This housing turns on a robot's lower arm and holds the drives of the elbow and of the forearm's roll. Datum: elbow axis = y; roll axis parallel to x at y = 0, z = 180; forearm toward −x.

- Elbow reducer: 113 mm spigot, seat y = 36, 16 M5 on 123 mm. Motor: 50 mm pilot, face y = −11, four M5 on 70 mm.
- Roll reducer: 74 mm spigot, seat x = −143, 12 M3 on 84 mm. Bearing: 100 mm, x = −202 to −192. Gear cover: x = −96; pinion axis y = −56.3, z = 147.5.
- Stop pins: 16 mm, at (x, z) = (−40.7, 70) and (−80.6, 65.7), sockets from y = 54; 6.8 kN, 35 mm out.
- Roll stop: 12 mm sleeve, x = −208, y = −74, z = 180.
- Hose posts: M8, x = −168 and −122, y = 46, z = 118.
- Wire-drive case: four M5, 60 × 56 mm, about x = −154, z = 260.
- Peak torques: 490 and 56 N m. Keep it light. 300 a year.

Two crossing drives and a call for low mass point to a hollow aluminium casting: A356, sand cast with cores and machined from five sides.

A ring of 75.5 mm radius surrounds the elbow reducer and a barrel of 68 mm radius the roll drive. A web joins them. It is hollowed from the +y side, which saves weight and leaves the −y wall closed but for two small drain holes. A lobe on the barrel covers the pinion.

The roll bearing's seat and the reducer's pilot are both bored from the forearm's end, so they run in line. The bearing stands 1 mm clear of its seat's floor, so the reducer alone locates the shaft.

Each stop pin stands in a 42 mm boss with a socket 48 mm deep. At 6.8 kN the pressure at its mouth is about 75 MPa, which is why the sockets are deep. A web ties the two bosses together.

CAD program (build123d, mm):

```python
"""Elbow housing. J3 is the elbow's axis, J4 the forearm's roll."""

import math
from collections import namedtuple
from functools import cache
from build123d import *

ELBOW_RISE = 180
LIMITS = {"J1": (-170, 170), "J2": (-150, 70), "J3": (-80, 90), "J4": (-150, 150), "J5": (-120, 120), "J6": (-360, 360)}
OVERRUN = 3  # degrees; the elbow's stops stand about this far past its limits
STOCK, DRAFT, LEAD_IN = 3, 1.5, 0.5  # machining stock and draft of castings; chamfer of seats
FLOAT = 0.01
RAMP_L, RAMP_ANGLE = 2, 30  # lead-in of a bore that an O-ring enters
RAMP_W = RAMP_L * math.tan(math.radians(RAMP_ANGLE))
PITCH = {3: 0.5, 4: 0.7, 5: 0.8, 6: 1, 8: 1.25, 10: 1.5, 12: 1.75, 16: 2}
WAYS = {"+X": (1, 0, 0), "-X": (-1, 0, 0), "+Y": (0, 1, 0), "-Y": (0, -1, 0), "+Z": (0, 0, 1), "-Z": (0, 0, -1)}
HERE = Location()


def on(way, x=0, y=0, z=0):
    """A place on a face that looks that way."""
    return Plane((x, y, z), x_dir=(0, 1, 0) if "X" in way else (1, 0, 0), z_dir=WAYS[way]).location


def lift(place, z, turn=0):
    return place * Pos(0, 0, z) * Rot(Z=turn)


def flip(place, z=0):
    return place * Pos(0, 0, z) * Rot(X=180)


def lifted(places, z):
    return [lift(place, z) for place in places]


def ring(place, pcd, count, start=0):
    return [place * Rot(Z=start + 360 * k / count) * Pos(pcd / 2, 0) for k in range(count)]


def grid(place, wide, high=0):
    return [place * Pos(x, y) for x in sorted({-wide / 2, wide / 2}) for y in sorted({-high / 2, high / 2})]


def polar(radius, angle):
    return radius * math.cos(math.radians(angle)), radius * math.sin(math.radians(angle))


Cut = namedtuple("Cut", "kind name places size depth above core ramp", defaults=(0, 0, 0, False))


def faced(name, place, wide, high, above=STOCK + 1):
    return Cut("face", name, [place], (wide, high, 0), 0, above)


def pocket(name, places, wide, high, corner, depth=0, above=0):
    return Cut("pocket", name, places, (wide, high, corner), depth, above)


def bored(name, places, d, depth=0, above=0, core=0):
    return Cut("bore", name, places, d, depth, above, core)


def seat(name, place, d, depth, core=0, ramp=False):
    """A fine bore with a lead-in: a chamfer, or the longer ramp."""
    return Cut("seat", name, [place], d, depth, 0, core, ramp)


def drilled(name, places, d, depth, above=0):
    return Cut("drill", name, places, d, depth, above)


def reamed(name, places, d, depth):
    return Cut("ream", name, places, d, depth)


def tapped(name, places, m, depth, above=0):
    return Cut("tap", name, places, m, depth, above)


def pilot(cut):
    """Diameter and depth of the drill that opens a hole."""
    if cut.kind == "tap":
        return round(cut.size - PITCH[cut.size], 2), cut.depth + 2 * PITCH[cut.size]
    return round(cut.size - 0.2, 1) if cut.kind == "ream" else cut.size, cut.depth


Servo = namedtuple("Servo", "side corner flange stator brake cap cap_d pilot pcd screw shaft reach key sockets")
MEDIUM = Servo(60, 80, 7, 56, 104, 130, 59, 50, 70, 5, 14, 30, (5, 20), (72, 116))
Cycloid = namedtuple("Cycloid", "d body length seat flange pcd screw out out_pcd out_screw hub seal")
RV25 = Cycloid(133, 113, 62, 21, 20, 123, 5, 94, 68, 8, 25, 40)
CASE_SCREWS = 16
MOTOR_GAP = 26
GREASE_GAP = 2
SEAL_W = 7
Wave = namedtuple("Wave", "d body pcd count out out_z out_pcd out_count")
WAVE20 = Wave(95, 74, 84, 12, 62, 22, 46, 8)
BEARINGS = {"J4": (80, 100, 10), "Fork": (50, 65, 7), "Cross": (8, 16, 5), "Drive": (15, 28, 7)}
END_FLOAT = 1  # the reducer locates the roll shaft, so the roll bearing stands clear of its seat's floor
CLIP_ARM = 6.5
CLIP_SIZES = {"Bundle": 18, "Trunk": 20, "Web": 13, "Branch": 10, "Sleeve": 27}  # each as large as what it grips
BUNDLE_D, TRUNK_D, WEB_D, BRANCH_D, SLEEVE_D = CLIP_SIZES.values()
STOP_PIN_D = 16
BUFFER_D = 28
MARK_HOLES = grid(HERE, 13)


def drive_cuts(joint, motor, servo, unit, cored):
    """Seats of a motor and of the cycloidal reducer in line with it."""
    floor, shoulder = lift(motor, MOTOR_GAP - GREASE_GAP), lift(motor, MOTOR_GAP + unit.seat)
    return [seat(f"{joint} motor pilot", flip(motor), servo.pilot, 4),
            seat(f"{joint} reducer pilot", shoulder, unit.body, unit.seat + GREASE_GAP, core=cored, ramp=True),
            seat(f"{joint} seal seat", floor, unit.seal, SEAL_W),
            bored(f"{joint} gear passage", [lift(floor, -SEAL_W)], unit.hub + 8, MOTOR_GAP - SEAL_W - 5),
            tapped(f"{joint} motor screws", ring(flip(motor), servo.pcd, 4, 45), servo.screw, 2 * servo.screw + 1),
            tapped(f"{joint} case screws", ring(shoulder, unit.pcd, CASE_SCREWS), unit.screw, 12)]


def clip_screw(clip, d):
    """The screw's place for a P-clip that stands on clip, with the bundle along its y."""
    return clip * Pos(d / 2 + CLIP_ARM, 0)


def mark_screws(*marks):
    return tapped("zero marks", [mark * p for mark in marks for p in MARK_HOLES], 3, 6)


def mark_pad(mark, side, past=5, before=11):
    """The pad of a zero mark, cut with the flank of an end mill that comes from one side and goes past the middle."""
    return pocket("mark pad", [mark * lift(on(side, z=11), -past)], 50, 22, 10.5, above=past + before)


JOINT_Y = 70
CARRIER_Y = 77
MARK_Y = JOINT_Y - 6
LUG_TOP = 23
RING_R, RING_RIM, RING_TOP, BARREL_R, BARREL_FRONT, BARREL_BACK, LOBE_R, PAD_Z = 75.5, -58, 86, 68, -208, -96, 42, 260
WEB_ROWS = [(-60, -52, -4), (-36, -98, -10), (0, -131, -30), (40, -155, -56), (72, -171, -90), (105, -184, -99), (150, -194, -100)]
WEB_HALF, WEB_WALL = 48, 15
WEB_HOLLOW = [(-166, 104, 6), (-158, 70), (-143, 40), (-119, 0), (-88, -30, 6), (-82, 38, 6), (-106, 66), (-112, 104, 6)]
WEB_CLIP = lift(on("-Y", -83, -55, 46), 0, -17)
GEAR_MODULE = 1
WHEEL_TEETH = 68
PINION_TEETH = 62
LOBE_ANGLE = 210
GEAR_SPAN = GEAR_MODULE * (WHEEL_TEETH + PINION_TEETH) / 2
LOBE = Pos(*polar(GEAR_SPAN, LOBE_ANGLE))
J3_FACE = on("+Y", 0, JOINT_Y, 0)
J3_REDUCER = lift(J3_FACE, CARRIER_Y - JOINT_Y - RV25.length)
J3_MOTOR = lift(J3_REDUCER, -MOTOR_GAP, 180)
J3_PORTS = [J3_REDUCER * Rot(Z=angle) * on("+X", radius, 0, 1) for radius, angle in ((90, 23), (83, 40))]
J3_VENT = Rot(Y=23) * on("-Y", 80, -4)  # in a round ear; the first port only shuts its cross way
J3_STOPS = [Rot(Y=-LIMITS["J3"][1] - OVERRUN) * on("+Y", 72, JOINT_Y, LUG_TOP + BUFFER_D / 2),
            Rot(Y=-LIMITS["J3"][0] + OVERRUN) * on("+Y", -61 - BUFFER_D / 2, JOINT_Y, -72)]
J3_PIN_FREE, J3_SOCKET, J3_BOSS_D, J3_COLLAR_D = 16, 48, 42, 19
J3_SOCKETS = lifted(J3_STOPS, -J3_PIN_FREE)
J4_STOP_R = 74
J4_SLEEVE_D, J4_SOCKET = 12, 30
J4_STOP = on("-X", BARREL_FRONT, -J4_STOP_R, ELBOW_RISE)
ELBOW_MARKS = [on("-Z", 0, MARK_Y, -77), lift(on("-Z", BARREL_FRONT + 5, 0, ELBOW_RISE - 70), 0, 90)]
J4_FRONT, J4_REDUCER = on("-X", BARREL_FRONT, 0, ELBOW_RISE), on("-X", -143, 0, ELBOW_RISE)
GEAR_COVER = on("+X", BARREL_BACK, 0, ELBOW_RISE)
GEAR_COVER_EARS = [LOBE * Pos(*polar(43, angle)) for angle in (105, 275)]
GEAR_COVER_HOLES = GEAR_COVER_EARS + [Pos(*polar(55, angle)) for angle in (110, 40, -40)]
GEAR_COVER_PINS = [Pos(*polar(52, angle)) for angle in (140, -10)]
J4_PORT = GEAR_COVER * LOBE * on("-X", -LOBE_R - 2, 0, -32)
J4_INLET = on("+Y", BARREL_BACK - 14, BARREL_R + 1, ELBOW_RISE + 6)
ELBOW_BRACKET = Pos(-32, 88, RING_TOP)
ELBOW_BRACKET_HOLES = [Pos(25, -62), Pos(25, -41)]
POST_SEAT = on("+Y", -145, WEB_HALF - 2, 118)
POST_HOLES = grid(HERE, 46)
POST_D = 20
FEEDER = Pos(-119, 0, PAD_Z)
PAD_BLEND = [(side * y, PAD_Z - drop, r) for side in (1, -1) for y, drop, r in ((41.8, 4, 0), (41.8, 25, 30), (54, 39.5, 0))[::side]]  # the pad flows into the barrel
FEEDER_HOLES = grid(Pos(-35, 0), 60, 56)
ELBOW_CUTS = [
    faced("J3 face", J3_FACE * Pos(-10, -3), 180, 172),
    bored("stop faces", J3_SOCKETS, J3_COLLAR_D + 2, above=J3_PIN_FREE + 1), reamed("stop pins", J3_SOCKETS, STOP_PIN_D, J3_SOCKET + 1),
    mark_pad(ELBOW_MARKS[0], "-Y"), mark_pad(ELBOW_MARKS[1], "+Y"),
    bored("J3 reducer room", [J3_FACE], RV25.d + 2, RV25.length - RV25.seat - CARRIER_Y + JOINT_Y, core=102),
    pocket("J3 motor pad", [flip(J3_MOTOR)], 92, 78, 9, above=STOCK + 1),
    tapped("spare holes", grid(on("-Y", 36, J3_MOTOR.position.Y), 0, 44), 5, 8),
    *drive_cuts("J3", J3_MOTOR, MEDIUM, RV25, 0),
    tapped("web clip", [clip_screw(WEB_CLIP, WEB_D)], 5, 9),
    bored("post seats", [POST_SEAT * p for p in POST_HOLES], POST_D + 1, above=STOCK + 1),
    tapped("post screws", [POST_SEAT * p for p in POST_HOLES], 8, 15),
    faced("J4 front", J4_FRONT, 176, 142),
    seat("J4 stop", J4_STOP, J4_SLEEVE_D, J4_SOCKET),
    bored("J4 shaft recess", [J4_FRONT], 123, 5, core=86),
    seat("J4 bearing seat", lift(J4_FRONT, -5), BEARINGS["J4"][1] + FLOAT, 11 + END_FLOAT, core=86),
    bored("J4 reducer room", [lift(J4_FRONT, -16 - END_FLOAT)], WAVE20.d + 1, 49 - END_FLOAT, core=64),
    seat("J4 reducer pilot", J4_REDUCER, WAVE20.body, 27, core=64),
    faced("gear cover face", GEAR_COVER * Pos(-17, 11.5), 192, 192),
    reamed("gear cover pins", [GEAR_COVER * p for p in GEAR_COVER_PINS], 4, 8),
    pocket("bracket pad, near half", [on("-Y", 14, 0, RING_TOP + 11)], 146, 22, 10.5, 0.5, 59),
    pocket("bracket pad, far half", [on("+Y", 14, 0, RING_TOP + 11)], 146, 22, 10.5, 0.5, 59),
    faced("feeder pad", FEEDER * Pos(-35, 0), 96, 96),
    tapped("feeder screws", [FEEDER * p for p in FEEDER_HOLES], 5, 11)]
ELBOW_DRAINS = drilled("drain and clamping holes", [on("-Y", x, -46, z) for x, z in ((-114, 66), (-94, 12))], 6, 17)
ELBOW_JIG = [tapped("J4 reducer screws", ring(J4_REDUCER, WAVE20.pcd, WAVE20.count), 3, 9),
             tapped("J4 stop screw", [lift(J4_STOP, -J4_SOCKET)], 6, 11),
             tapped("gear cover screws", [GEAR_COVER * p for p in GEAR_COVER_HOLES], 5, 10),
             tapped("cable bracket", [ELBOW_BRACKET * p for p in ELBOW_BRACKET_HOLES], 5, 9.5),
             drilled("J3 grease ways", J3_PORTS, 5, 35), drilled("J3 vent", [J3_VENT], 5, 20),
             drilled("J4 outlet", [J4_PORT], 5, 15), drilled("J4 inlet", [J4_INLET], 5, 34),
             tapped("grease ports", [*J3_PORTS, J3_VENT, J4_PORT, J4_INLET], 6, 8, 0.5), mark_screws(*ELBOW_MARKS)]


def outline(points, place=HERE):
    """A polygon; a third number rounds that corner."""
    clockwise = sum(a[0] * b[1] - a[1] * b[0] for a, b in zip(points, [*points[1:], points[0]])) < 0
    face = Face(Wire.make_polygon([(p[0], p[1], 0) for p in points[::-1 if clockwise else 1]]))
    for x, y, radius in (p for p in points if len(p) > 2 and p[2]):
        face = face.fillet_2d(radius, [face.vertices().sort_by_distance((x, y, 0))[0]])
    return place * face


def oblong(wide, high, corner=0, place=HERE):
    return outline([(x * wide / 2, y * high / 2, corner) for x, y in ((1, 1), (-1, 1), (-1, -1), (1, -1))], place)


def round_face(d, place=HERE):
    return place * Face(Wire.make_circle(d / 2))


def spin(profile, place=HERE, mode=Mode.ADD):
    """Revolves a half section (r, z) about the z of place."""
    revolve(outline(profile, place * Rot(X=90)), Axis(place.position, Plane(place).z_dir), mode=mode)


def stepped(*steps):
    """One side of a half section from (diameter, from, to)."""
    return [(d / 2, z) for d, *ends in steps for z in ends]


def draw(face, up, down=0, taper=DRAFT, mode=Mode.ADD):
    """Extrudes a face with draft, and the other way too if it lies on the parting."""
    extrude(face, up, taper=taper, mode=mode)
    if down:
        extrude(-face, down, taper=taper, mode=mode)


def blend(part, radius):
    """Rounds the edges where the last feature meets the casting."""
    fillet(part.edges(Select.NEW), radius)


def cutter(cut):
    """What one place of a machining row takes away."""
    if cut.kind in ("face", "pocket"):
        return Solid.extrude(oblong(*cut.size, Pos(0, 0, -cut.depth)), (0, 0, cut.depth + cut.above))
    r = cut.size / 2
    wide, long = (RAMP_W, RAMP_L) if cut.ramp else (LEAD_IN, LEAD_IN)
    wall = [(r + wide, 0), (r, -long), (r, -cut.depth)] if cut.kind == "seat" else [(r, cut.above), (r, -cut.depth)]
    tip = -cut.depth
    if cut.kind in ("drill", "tap"):
        d, depth = pilot(cut)
        wall += stepped((d, -cut.depth, -depth)) if cut.kind != "drill" else []
        tip = -depth - d / 2 * math.tan(math.radians(20))
    return Solid.revolve(outline([(0, cut.above), *wall, (0, tip)], Rot(X=90)), 360, Axis.Z)


def machine(cuts):
    """Cuts a machining table out of the part that is being built."""
    add([place * tool for cut in cuts for tool in [cutter(cut)] for place in cut.places], mode=Mode.SUBTRACT)


def even(rows, count):
    """Rows at even steps, on curves that pass through the given ones and never overshoot them."""
    steps = [math.hypot(b[0] - a[0], max(abs(v - u) for u, v in zip(a[1:5], b[1:5]))) for a, b in zip(rows, rows[1:])]
    rates = [[(v - u) / h for u, v in zip(a, b)] for a, b, h in zip(rows, rows[1:], steps)]
    slopes = [rates[0], *([2 * p * q / (p + q) if p * q > 0 else 0 for p, q in zip(a, b)] for a, b in zip(rates, rates[1:])), rates[-1]]
    out = []
    for i in range(count):
        s, k = i * sum(steps) / (count - 1), 0
        while k < len(steps) - 1 and s > steps[k]:
            s, k = s - steps[k], k + 1
        t, h = s / steps[k], steps[k]
        out.append([(1 + 2 * t) * (1 - t) ** 2 * a + t * (1 - t) ** 2 * h * p + t * t * (3 - 2 * t) * b + t * t * (t - 1) * h * q
                    for a, b, p, q in zip(rows[k], rows[k + 1], slopes[k], slopes[k + 1])])
    return out


def beam(z, x0, x1, y0, y1, mid, near, far, lean=0.03):
    """A rounded section across z, widest on the parting at y = mid; near and far are its corner radii."""
    a, b = 0.03 * (mid - y0), lean * (y1 - mid)
    return outline([(x1, mid), (x1 - b, y1, far), (x0 + b, y1, far), (x0, mid), (x0 + a, y0, near), (x1 - a, y0, near)], Pos(0, 0, z))


def port_boss(port):
    """The boss of a grease port on a ring about y, run back to the parting."""
    back = port.position.Y
    draw(outline([(-10.5, -back), (-9, -back - 6, 5), (9, -back - 6, 5), (10.5, -back), (9.5, 10, 8), (-9.5, 10, 8)], port * Rot(X=-DRAFT) * Pos(0, 0, -11)), 11, taper=12)


@cache
def elbow_skin():
    axis, back, length = on("+Y"), lift(GEAR_COVER, STOCK), BARREL_BACK - BARREL_FRONT + 2 * STOCK
    with BuildPart() as skin:
        spin([(0, 20), (BARREL_R - 4, 20), (BARREL_R - 4, -8, 20), (BARREL_R, -24, 20), (BARREL_R, 14 - length), (BARREL_R - 2, 10 - length),
              (BARREL_R - 2, -length), (0, -length)], back)
        spin([(0, 20), (LOBE_R, 20), (LOBE_R, -86, 18), (0, -96)], lift(back * LOBE, 0, LOBE_ANGLE - 180))
        blend(skin, 14)
        split(bisect_by=Plane(back), keep=Keep.BOTTOM)
        loft([beam(z, x0, x1, -WEB_HALF, WEB_HALF, 0, 18, 8) for z, x0, x1 in even(WEB_ROWS, 10)])
        draw(outline([(-191.5, 150), (-191.5, 103.5, 20), (-100, 103.5, 3), (-100, 150)], on("-Y")), 57, 8)
        draw(-outline([(-128, 78, 6), (-104, 74, 6), (-78, 30, 6), (-84, -4, 6), (-104, 4, 8)], on("-Y", y=-WEB_HALF - 1)), 6, taper=25, mode=Mode.SUBTRACT)
        blend(skin, 2.5)
        spin([(0, RING_RIM), (RING_R - 1.5, RING_RIM, 3), (RING_R, 0), (RING_R - 1.6, JOINT_Y + STOCK), (0, JOINT_Y + STOCK)], axis)
        blend(skin, 5)
        draw(outline([(72, 16), (75, RING_TOP + STOCK, 4), (-40, RING_TOP + STOCK, 14), (-74, 52), (-50, 16)], on("-Y")), 55, 55, taper=1.1)
        for stop in J3_STOPS:
            draw(round_face(J3_BOSS_D, lift(stop, -JOINT_Y)), JOINT_Y - J3_PIN_FREE + STOCK, 4, taper=1.1)
        draw(-outline([*((stop.position.X, stop.position.Z + J3_BOSS_D / 3) for stop in J3_STOPS), (-76, 30), (-50, 30)], on("-Y")), 56)  # web between their bosses
        draw(oblong(28, 12, 2, ELBOW_MARKS[0] * on("-Y", 0, MARK_Y, -1.5)), JOINT_Y + 2, 4)  # rib of the J3 mark
        draw(oblong(22, 14, 2, ELBOW_MARKS[1] * on("+X", 0, -3.5, -4)), 13, 13)  # pad of the J4 mark
        for length, wide, high, corner in ((16, 30, 12, 2), (J4_SOCKET + 16, 26, 10.5, 8)):  # ear of the J4 stop
            foot = oblong(length, wide, corner + 2, on("-Y", BARREL_FRONT - 2 + length / 2, 16 - J4_STOP_R, ELBOW_RISE))
            lug = Solid.extrude_taper(foot, (0, -16 - high, 0), DRAFT)
            add(lug.fillet(corner, lug.edges().group_by(Axis.Y)[0]))
        spin([(0, RING_RIM), (66, RING_RIM), (64, -7, 4), (0, -7)], axis, Mode.SUBTRACT)
        draw(oblong(80, 72, 7, on("-Y", 4, -6)), STOCK - 6 - J3_MOTOR.position.Y, taper=5)
        blend(skin, 2.5)
        spin([(0, STOCK), (65, STOCK), (64, -31), (54, -31), (53.3, -54), (0, -54)], J3_FACE, Mode.SUBTRACT)
        for ear in GEAR_COVER_EARS:
            spin([(0, 0), (8.5, 0), (8.5, -38, 7), (0, -38)], back * ear)
        draw(oblong(86, 50, 5, on("-Y", FEEDER.position.X - 35, 0, PAD_Z + STOCK - 25)), 42, 42)
        extrude(outline(PAD_BLEND, on("+X", FEEDER.position.X - 35)), 38, both=True)
        draw(oblong(32, 20, 6, WEB_CLIP * Pos(6, 0, -25)), 25, taper=3)
        for port in (J4_PORT, J4_INLET):
            draw(round_face(19, lift(port, -11)), 11, taper=12)
        draw(oblong(23, 17, 8, J3_VENT * Pos(-1, 0, -4)), 4, 27)
        port_boss(J3_PORTS[1])
    return skin.part


@cache
def elbow_room():
    """Rooms of the J4 reducer and gears"""
    with BuildPart() as room:
        spin(stepped((0, 30), (90, 30, -62), (68, -62, -88), (76, -88, -145), (0, -145)), J4_FRONT)
        spin([(0, 33), (35, 33), (35, -24, 3), (0, -24)], GEAR_COVER * LOBE)
        spin([(0, 0), (23, 0), (23, -76, 12), (0, -76)], GEAR_COVER * Pos(*polar(GEAR_SPAN + 11, LOBE_ANGLE)))  # grease store
        draw(outline(WEB_HOLLOW, on("-Y", y=WEB_HALF + 1)), 2 * WEB_HALF - WEB_WALL)
    return room.part


with BuildPart() as elbow:
    add(elbow_skin())
    add(elbow_room(), mode=Mode.SUBTRACT)
    machine([ELBOW_DRAINS, *ELBOW_CUTS, *ELBOW_JIG])

result = elbow.part
```
